Two joints of an outdoor robot arm turn face to face, and rain must not run into the gear between the faces.

- The fixed face is a flat ring, 62 mm inside and 94 mm outside.
- The turning face lies 1.5 mm from it. In one joint it has pockets that reach out to 90 mm diameter; in the other it sits inside a skirt of 99 mm bore. One seal should suit both.
- It turns up to 175° each way, at 180° per second at most.
- Drag should be negligible beside the joint's 45 N m.
- Splashing water, −10 to 45 °C.
- Two per robot, 200 a year.

A lip seal would need a machined seat, and 1.5 mm leaves no room for one. A flat ring of closed-cell foam fits the gap, soaks up no water and presses lightly. I laser-cut it from sheet, so it needs no tool.

It is 2 mm thick, squeezed by a quarter to 1.5. One side is bonded to the fixed face; the turning face slides on its greased skin. The foam is EPDM, which mineral grease would swell, so the grease must be silicone.

The outside is 98 mm, which clears the 99 mm skirt by 0.5 mm all round. The bore is 84 mm. Where the pockets reach 90 mm, the foam is still backed on both sides from 90 to 94, a band 2 mm wide. That is narrow, but it only has to stop splashes, not pressure.

The model, in CadQuery:

```python
"""Roll seal."""

import cadquery as cq

ROLL_SEAL = (98, 84, 2)


def make_roll_seal():
    """Closed-cell foam on the fixed face of either joint; the turning face slides on its greased skin."""
    d, bore, thickness = ROLL_SEAL
    return cq.Workplane("XY").circle(d / 2).circle(bore / 2).extrude(thickness)


result = make_roll_seal()
```
